The tuning plunger in our waveguide is stopped by an M4x12 cap screw, which passes through the guide's narrow wall into a slot in the plunger. That screw needs a firm threaded seat on the outside of the wall.

Taking the wall's outer face as datum: the wall is 2 mm thick, in aluminium 6063, with an 8 mm hole. The slot is 5 mm wide and its floor lies 7 mm in. The screw's tip should reach 6 mm in, and nothing else may stand proud of the wall's inside.

The plunger is wound by hand on an M8 spindle. Finger torque of 0.5 N m against the stop pushes the screw along the guide with 0.5 / (0.2 × 0.008) = 310 N. The place is dry, and the joint must not leak microwaves. We use 12 a year.

In the 2 mm wall alone an M4 screw would have 2 / 0.7, under three turns of thread, too little for a sideways push. The boss adds 6 mm outside. With its spigot the thread is 8 mm long, 11 turns. The 12 mm screw then reaches 4 mm past the wall's inside, 1 mm short of the slot's floor.

It is turned and tapped on the bar from 6061-T6, which can be brazed to the guide. Brazing also closes the hole round the boss. The spigot, 7.9 mm wide and 2 long, centres it in the 8 mm hole with a 0.05 mm gap for the filler, and ends flush inside.

The 14 mm rim seats the 7 mm screw head and gives a brazed ring of π/4 × (14² − 8²) = 104 mm². At 310 N that ring sees 3 MPa in shear. After brazing the assembly is quenched and aged, to regain its strength, and painted.

The model, in build123d:

```python
"""Stop boss."""

from build123d import *

GUIDE_WALL = 2
BRAZE_GAP = 0.05
STOP_BOSS_T = 6
STOP_BOSS_PILOT = 8


def turned(outline, at=Location(), mode=Mode.ADD, arc=360):
    """An outline of (r, z), revolved about the z axis of at."""
    with BuildSketch(Plane(at * Plane.XZ.location)) as half:
        Polygon(*outline, align=None)
    revolve(half.sketch.faces(), Axis(at.position, Plane(at).z_dir), arc, mode=mode)


def ring(outer, inner, zs, mode=Mode.ADD, at=Location(), arc=360):
    turned([(inner / 2, zs[0]), (outer / 2, zs[0]), (outer / 2, zs[1]), (inner / 2, zs[1])], at, mode, arc)


with BuildPart() as piece:
    ring(14, 4, (0, STOP_BOSS_T))
    ring(STOP_BOSS_PILOT - 2 * BRAZE_GAP, 4, (-GUIDE_WALL, 0))

result = piece.part
```
